The main platform of a small solar rover that a child assembles by hand. It joins the side plates and seats the motor at the right height over the front axle. Datum: middle of the front axle; x left, y rearward, z up.

- Top face at z = 9.5.
- Side plates: inner faces at x = ±27.5, 2.5 thick, from y = -21.5 to 74. Their slots are centred at z = 8.25: 9.9 x 2.4 at y = 0 and 55, and 9 x 2.4 with 1 mm corner radii at y = 27.5.
- Mast tab 10 x 2.5 at y = -15.7; bulkhead tabs 10 x 2.5 at x = ±10, y = 27.5. All are 2.5 long and enter from above.
- Motor: round can 24.4 across, 12.3 long, axis along x at z = 13.8, centred on x = 0, held against turning and sliding. A second deck, keyed to the mast, holds it down from above.
- Gear on the axle: 23.3 across, 1.5 thick, centred at x = 16.3, floating ±0.4.
- Load: a 50 N hand at y = 46.
- Dry indoor and playground use; 20,000 a year.

The motor's height is the demanding item, because it sets the gear centres. The top face lies 4.3 mm below the can's axis, where the can is 22.83 mm wide. I cut the window 22.73 mm long, so the can rests on two edges that bed in slightly. Across, it is 12.2 mm, 0.1 tight on the can's flat ends.

Laser-cut 2.5 mm plywood matches the side plates' slots and gives these openings without a tool. The face grain runs across the 55 mm span. There 50 N gives 50 x 55 / 4 = 690 N mm, about 17 MPa over a 40 mm strip.

Each edge has two 10 mm tabs and a 7 mm one between them, which fits the straight part of the rounded slot. Slots for mast and bulkhead are 0.1 under their tabs. The gear's slot is 3.5 x 24 mm, which still clears the gear by 0.6 mm when the axle has floated fully. A scored line shows the child where the motor goes, and keeps off the edges that carry it.

CAD program (build123d, mm):

```python
"""Base deck. Origin: on the underside, over the middle of the front axle. The face grain runs across, from one side plate to the other.
The RF-300's can rests on the window's two short edges, which set the mesh: they lie its chord apart, less only what they bed in."""

import math
from build123d import *

PLY = 2.5  # set to each batch of sheet as measured; every slot follows it
GRIP = 0.1  # a fixed slot is this much smaller than its tab; a trial joint sets the kerf for each batch
TAB = 10
TAB_LEAD = 0.3  # chamfer on a tab's corners
SCORE_W, SCORE_DEEP = 0.3, 0.3
WHEEL_R = 15
AXLE_Z = WHEEL_R  # this, DECK_TOP and MOTOR_Z are heights from the ground, 15 below the middle of the axle
WHEELBASE = 55
HALF_W = 30
INNER_X = HALF_W - PLY
NOSE_Y, TAIL_Y = -21.5, 74
DECK_TOP = 24.5
POST_Y = WHEELBASE / 2
MID_SLOT, MID_SLOT_R = 9, 1
MID_TAB = MID_SLOT - 2 * MID_SLOT_R
GEAR_X, GEAR_SLOT_L = 16.3, 24
GEAR_SLOT_W = 3.5  # 0.6 clear of the gear at each end of the axle's play
BEDDING = 0.1  # what the two sharp edges under the motor yield as it is pushed home and keyed down; 0.13 of its height
SEAT_MARK_W, SEAT_MARK_L = 16, 26  # long enough to keep off the edges that carry the motor
BULKHEAD_TAB_X = 10
MAST_Y = -15.7
CENTRES = 13.8  # from axle to motor shaft, with the rover on its wheels: contact ratio 1.35. The gears turn freely from 13.55, and keep a ratio over 1 up to 14, where the axle drops when the rover is lifted
MOTOR_Z = AXLE_Z + CENTRES
CAN_R, CAN_L = 12.2, 12.3


def tabs(places, length):
    """Tabs for an outline: each stands one thickness out from its place, toward its angle."""
    with BuildSketch(mode=Mode.PRIVATE) as tab:
        Rectangle(PLY, length, align=(Align.MIN, Align.CENTER))
        chamfer(tab.vertices().group_by(Axis.X)[-1], TAB_LEAD)
    return [Location((x, y, 0), angle) * tab.sketch for x, y, angle in places]


def can_chord(z):
    """The width of the motor's can at that height."""
    return 2 * math.sqrt(CAN_R**2 - (z - MOTOR_Z) ** 2)


with BuildPart() as deck:
    with BuildSketch():
        with Locations((0, NOSE_Y)):
            Rectangle(2 * INNER_X, TAIL_Y - NOSE_Y, align=(Align.CENTER, Align.MIN))
        for x, angle in ((INNER_X, 0), (-INNER_X, 180)):
            add(tabs([(x, 0, angle), (x, WHEELBASE, angle)], TAB))
            add(tabs([(x, POST_Y, angle)], MID_TAB))
        with Locations((0, MAST_Y), (BULKHEAD_TAB_X, POST_Y), (-BULKHEAD_TAB_X, POST_Y)):
            Rectangle(TAB - GRIP, PLY - GRIP, mode=Mode.SUBTRACT)
        Rectangle(CAN_L - GRIP, can_chord(DECK_TOP) - BEDDING, mode=Mode.SUBTRACT)
        with Locations((GEAR_X, 0)):
            Rectangle(GEAR_SLOT_W, GEAR_SLOT_L, mode=Mode.SUBTRACT)
    extrude(amount=PLY)
    with BuildSketch(Plane.XY.offset(PLY)):  # scored line round the motor's seat
        Rectangle(SEAT_MARK_W + SCORE_W, SEAT_MARK_L + SCORE_W)
        Rectangle(SEAT_MARK_W - SCORE_W, SEAT_MARK_L - SCORE_W, mode=Mode.SUBTRACT)
    extrude(amount=-SCORE_DEEP, mode=Mode.SUBTRACT)

result = deck.part
```
